We need the tread for the driven wheels of a robotic mower, two per machine and 60,000 a year. It has to climb a 40 per cent bank on wet grass without digging up the lawn.

The datum is the wheel's axis at the middle of the tread, z outward. The axle stands 107.5 mm above the lawn. The rim is glass-filled PP. Its barrel has a radius of 97.5 mm at z −18 and 97 mm at z 14, where a flat outer face begins and runs inward. The edge between the two is rounded to 2 mm. A trim ring covers that face out to a radius of 87.5 mm. The wheel arch is 116 mm above the axle. Each wheel carries up to 52 N and pulls with 20 N on the bank. It turns at 30 rpm in both directions, outdoors all year, and must never creep on the rim.

Wet grass needs lugs that reach through it, and the rim needs a grip that can't slip. I mould TPE straight onto the PP rim as a second shot, so there is no separate tyre to stretch on or glue.

The tread is 4.3 mm thick over the barrel at its middle. It wraps the rim's outer face down to a radius of 88.5 mm, 1 mm clear of the trim ring, which adds bonded area and keeps the tread from sliding inward.

Lugs rise 6 mm to the 107.5 mm rolling radius. There are two rows of 18, staggered by half a pitch, so one follows another every 19 mm and the wheel runs more evenly. They taper from about 5.5 mm at the tread to 2.6 mm at the tip. If one lug takes all 20 N, its root sees 20 × 6 / 85 = 1.4 MPa. Both flanks are alike for both directions. The mould parts between the rows, and each row has draft away from that line.

CAD program (FreeCAD, mm):

```python
"""Tyre. The tread with its bevelled shoulder and two staggered rows of lugs."""

import math
import FreeCAD as App
import Part
from FreeCAD import Vector

AXLE_Z = 107.5
TYRE_W = 36
TREAD_R, LUGS, RIM_R = 101.5, 18, 97.5
SHOULDER = (2.8, 7)  # the bevel between the outer lugs: deep, wide
RING_R = 87.5

ORIGIN, AXIS = Vector(0, 0, 0), Vector(0, 0, 1)


def outline(points, z=0, inset=0):
    """A flat wire at z through points (x, y) or (x, y, corner radius); inset draws a convex one smaller."""
    corners, runs = [Vector(p[0], p[1], z) for p in points], []
    for k, here in enumerate(corners):
        radius = points[k][2] - inset if len(points[k]) > 2 else 0
        back = (corners[k - 1] - here).normalize()
        on = (corners[(k + 1) % len(corners)] - here).normalize()
        half = back.getAngle(on) / 2
        inward = (back + on).normalize()
        here = here + inward * (inset / math.sin(half))
        reach = radius / math.tan(half)
        runs.append((here + back * reach, here + inward * (radius / math.sin(half) - radius), here + on * reach) if radius else (here,))
    edges = []
    for run, following in zip(runs, runs[1:] + runs[:1]):
        if len(run) == 3:
            edges.append(Part.Arc(*run).toShape())
        edges.append(Part.LineSegment(run[-1], following[0]).toShape())
    return Part.Wire(edges)


def profile(points):
    """The half section (r, z) of a round piece."""
    return Part.Face(outline(points)).rotated(ORIGIN, Vector(1, 0, 0), 90)


def prism(points, start, end, draft=0):
    """An outline at start, carried to end; draft makes it smaller there."""
    inset = abs(end - start) * math.tan(math.radians(draft))
    return Part.makeLoft([outline(points, start), outline(points, end, inset)], True, True)


half = TYRE_W / 2
lug = [(RIM_R + 0.4, -3.6), (AXLE_Z, -1.3, 0.8), (AXLE_Z, 1.3, 0.8), (RIM_R + 0.4, 3.6)]
tyre = profile([
    (RING_R + 1, half - 4),
    (RING_R + 1.2, half, 1),
    (TREAD_R - SHOULDER[0], half, 1.5),
    (TREAD_R - 0.3, half - SHOULDER[1], 2),
    (TREAD_R, 0),
    (TREAD_R - 0.5, -half, 1),
    (RIM_R, -half),
    (RIM_R - 0.5, half - 4, 2),
]).revolve(ORIGIN, AXIS, 360)
rows = prism(lug, 0, half - 0.4, 0.8), prism(lug, 0, 1.2 - half, 0.8).rotated(ORIGIN, AXIS, 180 / LUGS)
tyre = tyre.multiFuse([one.rotated(ORIGIN, AXIS, 360 * k / LUGS) for k in range(LUGS) for one in rows])

result = tyre.removeSplitter()
Part.show(result)
```
